A robot's wrist head is driven from one side. This part carries its other side in a ball bearing and lets the tool motor's leads out.

- Datum: the head's flat side. It has a 58 mm bore and six M4 threads on a 70 mm circle.
- The bearing is 40 × 62 × 12 mm and sits from 11 to 23 mm out. Its inner ring turns with the head.
- The head is already in its fork when this part goes in, through an 86 mm bore in the fork's cheek.
- A fixed cap starts 10 mm out, around the bearing. Nothing turning outside the bearing may reach it.
- The leads pass through a grommet made for a 30 mm bore.
- Load: up to 1 kN across, bending ±115°.
- Oil mist. 400 a year.

The bearing and the grommet decide most of this piece: 40 mm outside and 30 mm inside leave a 5 mm wall. With 1 kN at the bearing's middle, 6 mm from the seat's root, the stress is below 5 MPa. Strength is no concern, so I choose C45, which turns well and gives the bearing a hard-wearing seat.

All the main surfaces are round on one axis. It is turned from bar and drilled for the six screws. A spigot just under 58 mm, 4 mm long, centres it in the head. The flange is 80 mm across, so it passes the 86 mm bore from outside. It is 5 mm thick, and M4 heads of 4 mm then end 9 mm out, 1 mm short of the cap.

A 45 mm shoulder ends at 11 mm and sets the bearing's place against the inner ring alone. The seat is 0.01 mm over size for a light press fit. Blackening protects the rest.

CAD program (build123d, mm):

```python
"""Trunnion."""

import math
from typing import NamedTuple
from build123d import *

def up(z, x=0, y=0):
    return Plane((x, y, z), (1, 0, 0), (0, 0, 1))


def left(x, y=0, z=0):
    return Plane((x, y, z), (0, -1, 0), (-1, 0, 0))


def polar(radius, angle):
    return radius * math.cos(math.radians(angle)), radius * math.sin(math.radians(angle))


def ring(circle, count):
    """Spots on a bolt circle, half a step off the upright."""
    return [polar(circle / 2, 90 + 360 * (k + 0.5) / count) for k in range(count)]


CENTRE = [(0, 0)]
FIT = 0.04  # clearance of a pilot, taken off the shaft
TIGHT = 0.02
LEAD_IN = 0.5
SEAL_LEAD = 2.5  # length of the 20 degree lead-in that a seal passes, ISO 3601-2
SEAL_FLARE = SEAL_LEAD * math.tan(math.radians(20))
CORD_GROOVE = (2.8, 1.5)
PITCH = {3: 0.5, 4: 0.7, 5: 0.8, 6: 1, 8: 1.25, 10: 1.5, 12: 1.75, 36: 1.5}
CLEAR = {3: 3.4, 4: 4.5, 5: 5.5, 6: 6.6, 8: 9, 10: 11, 12: 13.5}


class Cut(NamedTuple):
    """A machined feature, at each of its spots on a plane that looks out of the metal."""
    kind: str
    plane: Plane
    size: object  # a diameter, (width, height) or the corners of an outline
    depth: float
    spots: list
    over: float = 0  # cleared above the plane
    cored: float = 0  # the middle that this cut passes by
    through: bool = False
    pitch: float = 0
    sealed: bool = False  # an O-ring is pushed into it
    broken: bool = False  # the outline of the face that it leaves is chamfered


def drill(plane, d, depth, spots=CENTRE, through=True):
    return Cut("drill", plane, d, depth, spots, through=through)


def tap(plane, d, depth, spots=CENTRE, through=False, pitch=0):
    return Cut("tap", plane, d, depth, spots, through=through, pitch=pitch or PITCH[d])


def clearing(plane, taps, depth):
    """Clearance holes for the screws that go into those taps."""
    return drill(plane, CLEAR[taps.size], depth, taps.spots)


class Round(NamedTuple):
    """A body of revolution about z: from start, steps of (diameter, up to z) outside and inside."""
    start: float
    outer: list
    inner: list = []
    sealed: bool = False  # a seal is pushed over its upper end


BEND_BEARING = (40, 62, 12)  # 6908
HEAD_SIDE = 48
TRUNNION_TAPS = tap(left(-HEAD_SIDE), 4, 9, ring(70, 6))
TRUNNION = Round(-4, [(58 - FIT, 0), (80, 5), (45, 11), (BEND_BEARING[0] + TIGHT / 2, 23)], [(30, 23)])
TRUNNION_CUTS = [clearing(up(5), TRUNNION_TAPS, 5)]
UNDER_FACE = (Align.CENTER, Align.CENTER, Align.MAX)


def shape(points, radius=0, plane=Plane.XY):
    """A polygon with rounded corners."""
    area = sum(a[0] * b[1] - a[1] * b[0] for a, b in zip(points, [*points[1:], points[0]]))
    with BuildSketch(plane) as sketch:
        Polygon(*(points if area > 0 else points[::-1]), align=None)
        if radius:
            fillet(sketch.vertices(), radius)
    return sketch.sketch


def half_section(body, edge=LEAD_IN):
    """The outer and the inner line of a Round as (radius, z), rising, with the outside corners chamfered."""
    lines = []
    for steps, way in ((body.outer, 1), (body.inner or [(0, body.outer[-1][1])], -1)):
        line, low = [], body.start
        for k, (d, high) in enumerate(steps):
            before = way * (d - steps[k - 1][0]) if k else 9
            after = way * (d - steps[k + 1][0]) if k + 1 < len(steps) else 9
            r = d / 2
            line += [(r - way * edge, low), (r, low + edge)] if d and edge and before > 3 * edge else [(r, low)]
            line += [(r, high - edge), (r - way * edge, high)] if d and edge and after > 3 * edge else [(r, high)]
            low = high
        lines.append(line)
    if body.sealed:
        d, top = body.outer[-1]
        lines[0][-2:] = [(d / 2, top - SEAL_LEAD), (d / 2 - SEAL_FLARE, top)]
    return lines


def corner_radius(size):
    """Of a milled flat: a little over its cutter's radius."""
    narrow = min(size) if isinstance(size, tuple) else 100
    return 10.5 if narrow >= 80 else 5.5 if narrow > 12 else 3.2 if narrow > 7 else 2.2 if narrow >= 5 else 1.7


def cutter(cut):
    """What a Cut takes away at one spot."""
    with BuildPart() as tool:
        if isinstance(cut.size, list):
            extrude(shape(cut.size, corner_radius(cut.size)), cut.over)
        elif isinstance(cut.size, tuple):
            with BuildSketch():
                RectangleRounded(*cut.size, corner_radius(cut.size))
            extrude(amount=cut.over)
        elif cut.kind == "groove":
            for side, mode in ((1, Mode.ADD), (-1, Mode.SUBTRACT)):
                Cylinder((cut.size + side * CORD_GROOVE[0]) / 2, cut.depth, align=UNDER_FACE, mode=mode)
        elif cut.kind == "sink":
            Cone(cut.size / 2 - cut.depth, cut.size / 2 + cut.depth, 2 * cut.depth, align=UNDER_FACE)
        elif cut.kind == "back":
            with BuildSketch(up(-cut.depth)):
                Circle(cut.size / 2)
                Circle(cut.cored / 2, mode=Mode.SUBTRACT)
            extrude(amount=-cut.over)
        else:
            with Locations((0, 0, cut.over)):
                Cylinder(cut.size / 2, cut.over + cut.depth, align=UNDER_FACE)
            if cut.kind == "seat":
                flare, lead = (SEAL_FLARE, SEAL_LEAD) if cut.sealed else (LEAD_IN, LEAD_IN)
                Cone(cut.size / 2, cut.size / 2 + flare, lead, align=UNDER_FACE)
            if cut.kind == "ream" and not cut.through:
                Cylinder(cut.size / 2 - 0.1, cut.depth + 1, align=UNDER_FACE)
            if cut.kind == "tap" and not cut.through:
                Cylinder((cut.size - cut.pitch) / 2, cut.depth + 2 * cut.pitch, align=UNDER_FACE)
    return tool.part


def places(cut, lift=0):
    return [cut.plane.location * Pos(u, v, lift) for u, v in cut.spots]


def machine(cuts):
    """Takes the cuts out of the part that is being built."""
    if cuts:
        add([place * tool for cut, tool in zip(cuts, map(cutter, cuts)) for place in places(cut)], mode=Mode.SUBTRACT)


body = TRUNNION
cuts = TRUNNION_CUTS
edge = LEAD_IN

outer, inner = half_section(body, edge)
with BuildPart() as part:
    revolve(shape([*outer, *inner[::-1]], plane=Plane.XZ), Axis.Z)
    machine(cuts)

result = part.part
```
